Design the pump cylinder for a foot-operated hydraulic chair lift. Heights are from the shoulder that seals on a copper ring, 14 × 18 × 1.5 mm.

- Below the shoulder it screws into an M14 × 1.5 hole that is open down to -20.5 mm.
- A 6 mm delivery ball, pushed up by a spring 5.5 mm across, shuts against it with its centre at 0.3 mm.
- The plunger is 17.97 mm across. Its lower face rests at 34.5 mm, travels 25.5 mm down and stops on your part. A 2 mm pin ahead of it must reach the ball.
- A groove round the plunger, 28 to 30 mm above its lower face, must find a way out to the reservoir after 24.5 mm of travel.
- A return spring, 18.3 mm inside and 22.3 mm outside, stands on the top at 74.5 mm.

Pressure is 2.4 MPa, in mineral oil. There is room for 23 mm diameter above the shoulder. Make it for 1,500 pumps a year.

Nearly everything here is round, so I turn it from free-cutting steel bar and grind the 18 mm bore, which leaves the plunger 0.03 mm of clearance. The outside is 22 mm, inside the room and wide enough for the spring to stand on. The 2 mm wall sees only about 12 MPa at 2.4 MPa of oil.

The bore ends in a floor at 9 mm, where the plunger stops. From there a 4 mm hole leads down to the ball's seat at 2.5 mm and leaves oil room round the 2 mm pin. The ball moves in a 7 mm bore that opens to 10 mm at the mouth.

A grinding wheel can't finish a square corner at the floor, and with only 0.03 mm of clearance the plunger could bind there before it lands. So I turn a relief there before grinding, 18.5 mm across and from 9 to 11 mm. It leaves 1.75 mm of wall, which sees about 14 MPa.

The drain port is 2 mm across and centred at 37 mm. Its upper edge, at 38 mm, meets the groove's lower edge after 62.5 - 38 = 24.5 mm of travel.

Spanner flats, 19 mm across, stop at 7 mm, below the bore's floor, so they don't thin the wall. A relief behind the thread lets the shoulder seat fully.

The model, in CadQuery:

```python
"""Barrel."""

import cadquery as cq

BLOCK_Z = 50
BLOCK_H = 34
PLUNGER_D = 18
RELIEF_D, RELIEF_L = 18.5, 2  # run-out for the grinding wheel, at the bore's floor
LAND_L = 40
STROKE, DRAIN_LAP, OVERTRAVEL = 22.5, 2, 3  # the plunger's travel in pumping; then, from the end of that, until the drain opens; and until the plunger bottoms
BARREL_D, BARREL_L, BARREL_FLATS, BARREL_STUB, NIPPLE_L, COPPER_T = 22, 74.5, 19, 14, 17, 1.5
VALVE_MOUTH = 10
SEAT_D = 4
BALL_ROOM = 7
DELIVERY_SEAT = 2.5
THROTTLE_H = 29
DRAIN_D = 2
BLOCK_TOP = BLOCK_Z + BLOCK_H
BARREL_Z = BLOCK_TOP + COPPER_T
BARREL_TOP = BARREL_Z + BARREL_L
PLUNGER_Z = BARREL_TOP - LAND_L
BARREL_FLOOR = PLUNGER_Z - STROKE - OVERTRAVEL - BARREL_Z
DRAIN_H = PLUNGER_Z + THROTTLE_H - STROKE - DRAIN_LAP - DRAIN_D - BARREL_Z


def turned(*profile):
    """A round body about Z, from its outline as (diameter, z)."""
    return (
        cq.Workplane("XZ")
        .polyline([(d / 2, z) for d, z in profile])
        .close()
        .revolve(360, (0, 0), (0, 1))
    )


# nipple M14 x 1.5, with the delivery ball's seat inside
barrel = turned(
    (BALL_ROOM, 2 - NIPPLE_L), (VALVE_MOUTH, -NIPPLE_L), (BARREL_STUB - 2, -NIPPLE_L), (BARREL_STUB, 1 - NIPPLE_L),
    (BARREL_STUB, -3), (BARREL_STUB - 2.3, -3), (BARREL_STUB - 2.3, 0),
    (BARREL_D, 0), (BARREL_D, BARREL_L), (PLUNGER_D, BARREL_L), (PLUNGER_D, BARREL_FLOOR + RELIEF_L),
    (RELIEF_D, BARREL_FLOOR + RELIEF_L), (RELIEF_D, BARREL_FLOOR),
    (SEAT_D, BARREL_FLOOR), (SEAT_D, DELIVERY_SEAT), (BALL_ROOM, DELIVERY_SEAT),
)

# spanner flats
flats = (
    cq.Workplane("XY")
    .pushPoints([(-BARREL_FLATS / 2 - 2, 0), (BARREL_FLATS / 2 + 2, 0)])
    .rect(4, BARREL_D)
    .extrude(BARREL_FLOOR - 2)
)

# drain port, for lowering
drain = cq.Workplane("YZ", origin=(0, 0, DRAIN_H)).circle(DRAIN_D / 2).extrude(BARREL_D)

result = barrel.cut(flats).cut(drain)
```
